Four of these carry a battery plate under two 10 mm rails of a quadcopter. The owner pushes the plate along the rails by hand to balance the craft, and it must then stay put in flight and never drop off, however hard the landing.

Take the rail's axis as datum. The plate's top face is 16.5 mm below it. A 2.5 mm thread-forming screw comes up through the plate in line with the axis and reaches 6.25 mm above that face. Screw tips in the hub come down to 8.3 mm above the axis, and the part slides beneath them.

The drag comes from a bought O-ring, 9 mm bore and 2 mm cord, stretched on the rail; the part has to take it along both ways. The rails are threaded in at assembly. At 3 g a part carries about 5 N. Outdoors, 12,000 a year.

"Never drop off" settles the form: a closed eye that the rail is threaded through, not a snap clip that depends on nylon staying sprung. The bore is 10.3 mm, so the eye slides freely and the O-ring alone makes the drag. With a 2.2 mm wall the eye tops out 7.35 mm above the axis, about 1 mm under the screw tips.

A 2.3 mm slot across the middle of the 8 mm width holds the O-ring captive between two hoops. It is open at the top and the sides, so the ring drops in, and a shallow cradle at the bottom centres it until the rail comes through.

Below, a 6.5 mm stem runs down to a foot 15 mm wide that keeps the clip upright on the plate. The pilot hole is 2.15 mm by 7 mm.

It is moulded in PA6-GF30, parted through the middle of the eye, with one slide for seat and pilot hole and another for the slot.

The model, in build123d:

```python
"""Battery clip. The rail's axis is the z axis here, and y points up; RAIL_Z and TRAY_Z are heights above the floor."""

from build123d import *

SHEET = 2
PILOT_D, PILOT_DEPTH = 2.15, 7  # the screw's cored hole in glass-filled nylon
RAIL_D = 10
RAIL_Z = 187.5
DRAFT = 1
TRAY_Z = 169
CLIP_W = 8
CLIP_BOSS_W = 6.5
CLIP_FOOT = (15, 2.5)
EYE_BORE, EYE_WALL = RAIL_D + 0.3, 2.2  # each clip is a closed eye that slides on its rail
EYE_NECK = [(6, -4), (CLIP_BOSS_W / 2, -10)]  # from the eye to the stem
O_RING_SLOT_W, O_RING_SLOT_D, O_RING_CRADLE = 2.3, 14.4, 0.9


def both_sides(points):
    """A closed outline from its right half."""
    return [*points, *((-x, y) for x, y in reversed(points) if x)]


def nearest(sketch, points):
    return [sketch.vertices().sort_by_distance((x, y, 0))[0] for x, y in points]


def drafted(sketch, width):
    """The sketch extruded to both sides of the parting plane z = 0, with draft."""
    with BuildPart() as body:
        extrude(sketch, width / 2, dir=(0, 0, 1))
        draft([f for f in body.faces() if abs(f.normal_at().Z) < 0.5], Plane.XY, DRAFT)
        mirror(about=Plane.XY)
    return body.part


CLIP_DROP = RAIL_Z - TRAY_Z - SHEET


def o_ring_slot():
    """The room across the eye of a battery clip: open at the top and the sides, with a cradle that centres the O-ring."""
    floor = O_RING_SLOT_D / 2 - O_RING_CRADLE
    with BuildPart() as slot:
        with BuildSketch():
            Circle(O_RING_SLOT_D / 2)
            with Locations((0, -floor)):
                Rectangle(2 * RAIL_D, 2 * RAIL_D, align=(Align.CENTER, Align.MIN))
        extrude(amount=O_RING_SLOT_W / 2, both=True)
        draft(slot.faces().filter_by(Plane.XY), Plane.XZ.offset(O_RING_SLOT_D / 2), DRAFT / 2)
    return slot.part


with BuildSketch() as outline:
    Circle(EYE_BORE / 2 + EYE_WALL)
    Polygon(*both_sides([(CLIP_BOSS_W / 2, -CLIP_DROP), *EYE_NECK[::-1]]), align=None)
    with Locations((0, -CLIP_DROP)):
        Rectangle(CLIP_FOOT[0], 2 * CLIP_FOOT[1])
    fillet(nearest(outline, both_sides([(CLIP_BOSS_W / 2, CLIP_FOOT[1] - CLIP_DROP), EYE_NECK[1]])), 1)
slot = o_ring_slot()
with BuildPart() as clip:
    add(drafted(outline.sketch, CLIP_W))
    split(bisect_by=Plane.ZX.offset(-CLIP_DROP))  # a flat seat, formed by a slide
    Hole(EYE_BORE / 2)
    add(slot, mode=Mode.SUBTRACT)
    with Locations(Plane.XZ.offset(CLIP_DROP)):
        Hole(PILOT_D / 2, PILOT_DEPTH)

result = clip.part
```
